- Closes the outer end of an antenna's feed column and carries the feed. One design serves two antennas.
- Column: rolled tube, 327 mm inside; the ring is bonded into its end. Datum: the column's axis and end plane.
- First antenna: four 14 mm tubes are welded to the ring's face, 152 mm from the axis. Inside them a sheet cone is bonded by its rim, 120 to 140 mm from the axis.
- Second antenna: a plastic shroud is bonded on, flat out to about 106 mm from the axis.
- A cable passes up the middle.
- Worst load: 3 kg on the four tubes, about 0.5 m out, at 5 g along and 1.5 g across: 150 N and 22 N m.
- Two a year.

Both feeds need a flat face inside the column's end, at different radii. One ring that reaches from 80 to 163 mm covers the shroud's flat, the cone's rim and the four tubes, so the two antennas share a piece.

It is laser-cut from 8 mm 6061-T6 plate. The outside is 326.6 mm, which leaves 0.2 mm a side for bonding into a rolled tube. The welded tubes reach 159 mm from the axis and stay 4 mm inside that edge.

The thickness gives the bond its height and lets thin tubes be welded on with little warping. At 22 N m the bond sees about 22,000 / (π x 163² x 8) = 0.03 MPa.

The 160 mm bore saves weight and passes the cable. The ring has no other holes.

The model, in CadQuery:

```python
"""Feed ring."""

import cadquery as cq

WIDE_BOND = 0.4  # bond line or weld gap on the diameter, where a side is raw tube, rolled, folded or laser-cut
COLUMN_D = 330
COLUMN_T = 1.5
FEED_RING_T = 8

outer = COLUMN_D - 2 * COLUMN_T - WIDE_BOND
inner = 160
t = FEED_RING_T

result = cq.Workplane("XY").circle(outer / 2).circle(inner / 2).extrude(t)
```
